- Gives 320 W from ten heat-pipe legs to air moving along y, about 18 L/s, in a server cooler.
- Datum: centre of the base plate's top, z up.
- Legs: 6 mm, upright, at (±25, ±13), (±36, 0) and (±47, ±13); straight from z = 36 to 146.
- A 120 mm fan, 27 deep over its pads, stands against the front and the rear face. Fans and stack together may be 118 deep.
- Four clips of 1.2 mm wire hold the fans. Each has two short straight bars at x = ±59, y = ±16.3 that pull towards its fan with 10 to 18 N and must unhook by hand. Elsewhere the wire runs down the sides at |x| = 62.2 and beyond.
- A driver 10 across must come down to screws at (±52, ±25), once the fans are off.
- As little air as possible may leak out sideways.
- Light weight counts. 20,000 stacks a year.

Light and conductive points to aluminium: 53 fins of 1050-H14, 0.4 thick at 2 pitch, from one progressive die. At 124 × 49 they offer about 0.59 m². They fill z = 38 to 142.4, inside the legs' straight length.

Drawn collars with a 5.9 bore are pressed onto the 6 mm legs, so metal touches metal all round. Each collar reaches up to the next fin and sets the pitch.

Along each side a fold 26 wide closes the gap to the fin below. The 11.5 at each end, with the clips' grooves, stays open and leaks a little. Two barbed tabs on each fold but the lowest hook under that fin, so the stack locks together as it is pressed on.

For the clips, the sides have grooves 3.6 deep. The ledge is undercut by 25°, so the pull draws the wire inwards and not off the lip. Notches 11 wide and 5 deep make way for the driver and give it 0.5 all round. At 10 wide and 4.5 deep they would leave it no play: at 10 across it would rub on the fins.

CAD program (FreeCAD, mm):

```python
"""Fin stack. z = 0 is the underside of the lowest fin, 38 above the base plate's top."""

import math
import FreeCAD as App
import Part
from FreeCAD import Vector

SCREWS = [(-52, -25), (0, -41.5), (52, -25), (52, 25), (0, 41.5), (-52, 25)]
PIPE_D = 6
PIPE_PITCH = 6.5
LEG_IN = 25
LEG_MID = 36
LEG_OUT = 47
LEG_Y = 2 * PIPE_PITCH
LEGS = [(s * x, y) for s in (-1, 1) for x, y in [(LEG_MID, 0), (LEG_IN, -LEG_Y), (LEG_IN, LEG_Y), (LEG_OUT, -LEG_Y), (LEG_OUT, LEG_Y)]]
FIN_L, FIN_W, FIN_T, FIN_PITCH, FINS, FIN_R = 124, 49, 0.4, 2, 53, 2
FIN_H = (FINS - 1) * FIN_PITCH + FIN_T
BAND_W, SEAM = 26, 0.08  # the folded edges close into a band
LOCK_Y, LOCK_W, LOCK_H, LOCK_NECK = 9.5, 2.6, 1.1, 1.2  # zipper: two barbed tabs on each fold hook under the fin below
SLITS, SLIT_W = [y + side * 1.9 for y in (-LOCK_Y, LOCK_Y) for side in (-1, 1)], 0.2  # each lock is lanced free of its fold
COLLAR_D = PIPE_D - 0.1  # the collars are pressed onto the legs
CATCH_DEEP, CATCH_Y, CATCH_HOOK, CATCH_R = 3.6, 15.6, 25, 0.4  # groove for the clips, with an undercut ledge (degrees)
DRIVER_R = 5.5  # notches that let a driver 10 across reach the corner screws, with 0.5 play all round


def slope(height, degrees):
    return height * math.tan(math.radians(degrees))


def ledge(x):
    """The y of the clips' ledge at x."""
    return CATCH_Y + slope(FIN_L / 2 - x, CATCH_HOOK)


def all_round(quarter):
    """An outline of (x, y, radius) corners from its first quarter."""
    half = quarter + [(-x, y, r) for x, y, r in reversed(quarter)]
    return half + [(x, -y, r) for x, y, r in reversed(half)]


def rounded(corners):
    points = [Vector(x, y, 0) for x, y, r in corners]
    bends = []
    for i, (x, y, r) in enumerate(corners):
        corner = points[i]
        if not r:
            bends.append([corner])
            continue
        back = (points[i - 1] - corner).normalize()
        ahead = (points[(i + 1) % len(points)] - corner).normalize()
        half_angle = back.getAngle(ahead) / 2
        reach = r / math.tan(half_angle)
        middle = (back + ahead).normalize() * (r / math.sin(half_angle) - r)
        bends.append([corner + back * reach, corner + middle, corner + ahead * reach])
    edges = []
    for i, bend in enumerate(bends):
        if len(bend) == 3:
            edges.append(Part.Arc(*bend).toShape())
        edges.append(Part.LineSegment(bend[-1], bends[(i + 1) % len(bends)][0]).toShape())
    return Part.Face(Part.Wire(edges))


def fin_outline():
    x, y, band = FIN_L / 2, FIN_W / 2, BAND_W / 2
    screw_x, screw_y = SCREWS[3]
    floor = x - CATCH_DEEP
    return all_round([(x, band, 0), (floor, band, CATCH_R), (floor, ledge(floor), CATCH_R), (x, CATCH_Y, CATCH_R), (x, y, FIN_R),
                      (screw_x + DRIVER_R, y, 0), (screw_x + DRIVER_R, screw_y - DRIVER_R, 3.5),
                      (screw_x - DRIVER_R, screw_y - DRIVER_R, 3.5), (screw_x - DRIVER_R, y, 0)])


def lock_tabs():
    """The two barbed tabs of a fold, seen from the side; the origin is under the fin that they hook."""
    half = [(LOCK_NECK / 2, FIN_T + 2 * SEAM), (LOCK_NECK / 2, -SEAM), (LOCK_W / 2, -SEAM)]
    tab = [(-y, z) for y, z in half] + [(0, -SEAM - LOCK_H)] + half[::-1]
    faces = []
    for middle in (-LOCK_Y, LOCK_Y):
        points = [Vector(0, middle + y, z) for y, z in tab]
        faces.append(Part.Face(Part.makePolygon(points + points[:1])))
    return faces


def one_fin():
    """The collars point up, so that a leg enters at their root. Folds and tabs point down; windows take the tabs of the fin above."""
    plate = rounded(fin_outline()).extrude(Vector(0, 0, FIN_T))
    added = [Part.makeCylinder(COLLAR_D / 2 + FIN_T, FIN_PITCH, Vector(x, y, 0)) for x, y in LEGS]
    removed = [Part.makeCylinder(COLLAR_D / 2, FIN_PITCH, Vector(x, y, 0)) for x, y in LEGS]
    fold_h = FIN_PITCH - FIN_T - SEAM
    thick = Vector(FIN_T, 0, 0)
    for x in (-FIN_L / 2, FIN_L / 2 - FIN_T):
        added.append(Part.makeBox(FIN_T, BAND_W, fold_h, Vector(x, -BAND_W / 2, -fold_h)))
        for y in SLITS:
            removed.append(Part.makeBox(FIN_T, SLIT_W, fold_h, Vector(x, y - SLIT_W / 2, -fold_h)))
        for tab in lock_tabs():
            added.append(tab.translated(Vector(x, 0, -FIN_PITCH)).extrude(thick))
            window = tab.makeOffset2D(SEAM, 2)  # 2 = sharp corners
            removed.append(window.translated(Vector(x, 0, 0)).extrude(thick))
    return plate.multiFuse(added).cut(removed).removeSplitter()


fin = one_fin()
fins = [fin.translated(Vector(0, 0, k * FIN_PITCH)) for k in range(FINS)]

# nothing stands out past the end fins
room = Part.makeBox(FIN_L + 2, FIN_W + 2, FIN_H, Vector(-FIN_L / 2 - 1, -FIN_W / 2 - 1, 0))
for k in (0, 1, -1):
    fins[k] = fins[k].common(room)

stack = fins[0].multiFuse(fins[1:]).removeSplitter()

result = stack
Part.show(result)
```
